An aircraft's pressure sensor needs undisturbed air from ahead of the nose. This mast catches it and passes it to a hose.

Datum: centre of a flat seat sunk in the foam nose. The seat slopes with the skin, 14.5° down toward the front; forward and aft are measured along it.
- Seat: oval, 19.2 mm across and 34.2 mm fore and aft, about 1.7 mm below the skin.
- Hose: 4 mm outside, 2 mm bore, soft silicone. It comes up square to the seat at the datum, through a hole 8 mm wide that reaches 11 mm aft and 4 mm forward.
- The inlet faces forward, at least 20 mm above the skin.
- The hose joint must be airtight without a clip.
- Air at about 17 m/s; knocks from hands and packing.
- Sun and dust, 0 to 40 °C.
- 3,000 a year.

Air load is tiny here; handling decides the shape. The mast is injection-moulded ASA, which keeps its toughness in sunlight. It stands 30 mm tall and tapers all the way up, so it leaves the mould upright. Its foot spreads to 19 x 34 mm, to fill the seat and give the glue a wide area on soft foam.

The hose enters a socket 8 mm deep. This narrows from about 4.1 mm at the mouth to 3.8 mm at the bottom, so a 4 mm hose is gripped as it is pushed in. But the squeeze is 0.2 mm at most, and soft silicone hose can be that much under size; at 3.8 mm it would sit loose and leak. So a bead of neutral-cure silicone sealant, no more than 7 mm across to clear the hole in the foam, goes round the hose at the socket's mouth. It bonds to hose and mast, and cures overnight before the mast is glued down. The hose then stays in the mast for good.

From there an oval duct narrows from 2.8 x 3.6 mm to 1.8 x 2 mm near the tip. One core pin forms socket and duct together. The 1.5 mm inlet is 26 mm above the seat, about 24 mm off the skin. It runs across the mould's draw, so it is drilled afterwards, which avoids a slide for one small hole. It points along the seat, 14.5° below the craft's axis. Even in air straight along that axis, this loses only about 1 - cos² 14.5° = 6% of the pressure, or 3% of the speed shown.

CAD program (CadQuery, mm):

```python
"""Airspeed mast."""

import math
import cadquery as cq

MAST_FOOT, MAST_H, HOSE_D = (9.5, 17, 2), 30, 4


def tan(degrees):
    return math.tan(math.radians(degrees))


def ellipse(a, b, z, y=0.0):
    """Half-axes a along x and b along y, which is the longer."""
    return cq.Wire.makeEllipse(b, a, cq.Vector(0, y, z), cq.Vector(0, 0, 1), cq.Vector(0, 1, 0))


def mast_moulding():
    a, b, t = MAST_FOOT
    rows = [(a, b, 0, 0), (a - 0.2, b - 0.2, t - 0.6, 0), (a - 2.5, b - 4, t + 0.4, 0), (4.6, 7.5, t + 1.6, 0), (3.7, 6, t + 5, 0), (2.5, 3.4, MAST_H - 2, 2), (1.7, 2.5, MAST_H - 0.5, 2.1), (0.7, 1.2, MAST_H, 2.1)]
    r, length = (HOSE_D - 0.2) / 2, 9
    hose = cq.Solid.makeCone(r, r + length * tan(1), length, cq.Vector(0, 0, 8), cq.Vector(0, 0, -1))
    duct = cq.Solid.makeLoft([ellipse(1.4, 1.8, 7.5), ellipse(0.9, 1, MAST_H - 2.5, 0.5)], True)
    return (
        cq.Workplane(obj=cq.Solid.makeLoft([ellipse(*row) for row in rows], True))
        .cut(hose)  # grips the hose, which a bead of silicone sealant seals at the mouth
        .cut(duct)  # air duct
    )


MAST_INLET = ((0, 6, MAST_H - 4), (0, -1, 0), 1.5, 5.4)  # place, direction, diameter, depth

at, way, d, depth = MAST_INLET
result = mast_moulding().cut(cq.Solid.makeCylinder(d / 2, depth, cq.Vector(*at), cq.Vector(*way)))
```
